- Removable cover over the cables at a robot's shoulder joint; it must keep out dust and oil mist.
- Datum: the joint's axis on the cover's flat seat, x forward, z up, mm.
- Seat edge: radius 70.5 about the axis, running down into a foot 131 wide, centred at x -30 and ending at z -133.
- Below z -133 the casting stands 7 above the seat.
- M3 threads at (0, 66.4), (-91.3, -91), (31.3, -91), (-79, -128), (19, -128).
- A cable clamp stands 4 above the seat at z -80 to -72. From z -50 upward, moving leads reach 15.3.
- A foam gasket 1.5 thick lies on the seat and should be squeezed to 1.
- Nothing may stand more than 25 above the seat.
- 800 a year.

A depth of 17 mm all over would clear both clamp and leads, but the cover is stepped so that its lower part lies flush with the casting below it: 6 mm high over the clamp and 17 mm over the leads, with a smooth ramp between. With a 2.5 mm wall and the 1 mm gasket gap, the inside lies 4.5 and 15.5 mm above the seat, so the leads just clear.

At 800 a year a simple mould pays. ABS is tough enough for a cover, and 2° of draft, with 1° in the screws' notches, lets it leave a two-plate tool without slides.

The five screws sit in notches open to the rim, since closed wells so near the edge would leave thin walls. Under each screw a 1 mm foot stands on the casting. It sets the gasket's squeeze, provided that the screw is tightened to 0.2 N m and no more. That draws with about 330 N and presses the foot's 13.8 mm² with 24 MPa, where ABS yields at about 40. The 1.2 N m that an M3 screw often takes would crush the foot with 145 MPa.

The model, in build123d:

```python
"""Left cover, seen from outside: x runs backward, y up and z away from the shoulder.

The joint's axis is at x = -30, y = 360; z = 0 is the cover's rim, 1 above the seat.
"""

import functools
import math
from build123d import *

J2_X, J2_Z = 30, 360
J2_AT = (J2_X, J2_Z)
DRAFT = 1
COVER_DRAFT = 2
SLOPE = math.tan(math.radians(DRAFT))
COVER_WALL, COVER_SEAT, NOTCH = 2.5, 3, 7.2
GASKET_GAP = 1
COVER_FOOT = 5.4
CLEAR = {2.5: 2.9, 3: 3.4, 4: 4.5, 5: 5.5, 6: 6.6, 8: 9, 10: 11}
BLOCK_HALF = 67
BLOCK_SIDE = 91
HUB_R = 72
BACK_R, BACK_Z, THROAT_R, THROAT_Z = 200, 280, 25, 283
LEFT_SEAT = 84
LEFT_EDGE = 227
SHOULDER_COVER = 102
CREASE_Z = 293
CREASE_RUN = 12
LEFT_SCREWS = [(J2_X, J2_Z + 66.4), (-61.3, 269), (-49, 232), (49, 232), (61.3, 269)]
LEFT_COVER_HOLES = [(-x, z) for x, z in LEFT_SCREWS]
SHEETS = {"X": Plane.YZ, "Y": Plane.XZ, "Z": Plane.XY}


def way(up):
    """The unit vector of "+X", "-Y" and so on."""
    return Vector(*[(up[1] == name) * (1 if up[0] == "+" else -1) for name in "XYZ"])


def plane_at(up, level):
    """The plane square to `up` at that coordinate; its own axes are the piece's other two, in order."""
    return Plane(way("+" + up[1]) * level, SHEETS[up[1]].x_dir, SHEETS[up[1]].z_dir)


def upward(face):
    return face if face.normal_at().Z > 0 else -face


def wrap(*wheels, inset=0):
    """The face inside a band laid anticlockwise round circles (x, y, r); r < 0 is a hollow curve, r = 0 a corner."""
    runs, wheels = [], [(x, y, r and r - inset) for x, y, r in wheels]
    for (ax, ay, ar), (bx, by, br) in zip(wheels, wheels[1:] + wheels[:1]):
        out = math.atan2(by - ay, bx - ax) - math.acos((ar - br) / math.hypot(bx - ax, by - ay))
        runs.append(Edge.make_line(*[(x + r * math.cos(out), y + r * math.sin(out)) for x, y, r in ((ax, ay, ar), (bx, by, br))]))
    arcs = [Edge.make_tangent_arc(a @ 1, a % 1, b @ 0) for a, b in zip(runs, runs[1:] + runs[:1]) if (a @ 1 - b @ 0).length > 1e-6]
    return upward(Face(Wire(runs + arcs)))


def oblong(a0, a1, b0, b1, r=0):
    return wrap((a1 - r, b0 + r, r), (a1 - r, b1 - r, r), (a0 + r, b1 - r, r), (a0 + r, b0 + r, r))


def disc(d, at=(0, 0)):
    return Face(Wire.make_circle(d / 2, Plane((*at, 0))))


def blended(plus, minus=(), r=0):
    """One face from several, with its sharp corners rounded."""
    with BuildSketch() as shape:
        add(plus)
        if minus:
            add(minus, mode=Mode.SUBTRACT)
        meeting = {v: [e.tangent_at(Vector(v)) for e in shape.edges() if v in e.vertices()] for v in shape.vertices()}
        sharp = [v for v, ways in meeting.items() if len(ways) == 2 and abs(ways[0].dot(ways[1])) < 0.999]
        if r and sharp:
            fillet(sharp, r)
    return upward(shape.face())


def prism(face, up, start, end, draft=0, edge=0):
    """The face drawn from one level to another along `up`, narrowing by the draft, its far edge rounded."""
    plane, run = plane_at(up, start), Vector(0, 0, abs(end - start))
    solid = Solid.extrude_taper(face, run, draft) if draft else Solid.extrude(face, run)
    if edge:
        solid = solid.fillet(edge, solid.faces().sort_by(Axis.Z)[-1].edges())
    return plane * (solid if plane.z_dir.dot(way("+" + up[1])) * (end - start) > 0 else solid.mirror(Plane.XY))


def rod(d, up, start, end, at=(0, 0), draft=0, edge=0):
    return prism(disc(d, at), up, start, end, draft, edge)


def spun(profile, at=Location()):
    """A solid of revolution about z from points (r, z)."""
    return at * Solid.revolve(Face(Wire.make_polygon([(r, 0, z) for r, z in profile])), 360, Axis.Z)


def shoulder_profile(bottom, inset=0):
    """The shoulder casting's outline above a level, set in from its parting line, where it is widest."""
    half = BLOCK_HALF - inset
    whole = wrap((half, 180, 0), (BLOCK_HALF + THROAT_R, THROAT_Z, -THROAT_R), (*J2_AT, HUB_R), (BACK_R - BLOCK_HALF, BACK_Z, BACK_R), (-half, 180, 0), inset=inset)
    return blended([whole], [oblong(-100, 120, 0, bottom)])


LEFT_NOTCHES = [(0, 1), (-1, 0), (0, -1), (0, -1), (1, 0)]


def notch_outline(spot, outward, width):
    return wrap((*spot, width / 2), (spot[0] + 12 * outward[0], spot[1] + 12 * outward[1], width / 2))


def notch(spot, outward, width, start, end, draft):
    return prism(notch_outline(spot, outward, width), "+Z", start, end, draft)


def notches(screws, outwards, height):
    """What the cavity's steel takes from a cover at its screws."""
    flare = 2 * (height + 1 - COVER_SEAT) * SLOPE
    return [notch(spot, out, NOTCH + flare, height + 1, COVER_SEAT, DRAFT) for spot, out in zip(screws, outwards)]


def notch_walls(screws, outwards, height):
    """What the core leaves standing behind the notches."""
    flare = 2 * (height + 2) * SLOPE
    return [notch(spot, out, NOTCH + 2 * COVER_WALL - 1 + flare, height + 1, -1, DRAFT) for spot, out in zip(screws, outwards)]


def screw_pins(screws):
    return [rod(CLEAR[3], "+Z", 0, COVER_SEAT, spot) for spot in screws]


def cover_feet(screws):
    """The screws draw these onto the casting, which sets the gasket's squeeze."""
    return [Pos(*spot, -GASKET_GAP) * make_tube(CLEAR[3], COVER_FOOT, GASKET_GAP) for spot in screws]


def shell(outer, room, screws):
    with BuildPart() as cover:
        add(outer)
        add(room, mode=Mode.SUBTRACT)
        add(cover_feet(screws))
        add(screw_pins(screws), mode=Mode.SUBTRACT)
    return cover.part


def stepped(outline, low, high, edge, shift=0):
    """A shoulder cover's body: low below the crease, high above it, with a smooth ramp between."""
    z, rise = CREASE_Z + shift, high - low
    above = wrap((150, low, 0), (z - 3, low + 8, 8), (z + CREASE_RUN + 3, high - 8, -8), (500, high, 0), (500, high + 20, 0), (150, high + 20, 0))
    body = prism(outline, "+Z", 0, high + 1, COVER_DRAFT) - prism(above, "+X", -100, 150)
    sides = [f for f in body.faces() if abs(f.normal_at().Z) < 0.1]
    rim = [e for f in sides for e in f.edges() if e.center().Z > low - 0.01 and sum(e in g.edges() for g in sides) == 1]
    return body.fillet(edge, rim)


def left_cover_profile(inset=0):
    return blended([shoulder_profile(LEFT_EDGE + 0.5 + inset, LEFT_SEAT * SLOPE + inset)], r=max(6 - inset, 1))


@functools.cache
def left_cover_bodies():
    low, high = [top - LEFT_SEAT - GASKET_GAP for top in (BLOCK_SIDE, SHOULDER_COVER)]
    outer = stepped(left_cover_profile(), low, high, 4).cut(*notches(LEFT_SCREWS, LEFT_NOTCHES, high))
    room = stepped(left_cover_profile(COVER_WALL), low - COVER_WALL, high - COVER_WALL, 1.5, 1.2).cut(*notch_walls(LEFT_SCREWS, LEFT_NOTCHES, high))
    return outer.mirror(Plane.YZ), room.mirror(Plane.YZ)


@functools.cache
def make_left_cover():
    return shell(*left_cover_bodies(), LEFT_COVER_HOLES)


@functools.cache
def make_tube(bore, d, length):
    """A tube that stands on z = 0; here, a foot under a screw."""
    return spun([(bore / 2, 0), (d / 2, 0), (d / 2, length), (bore / 2, length)])


result = make_left_cover()
```
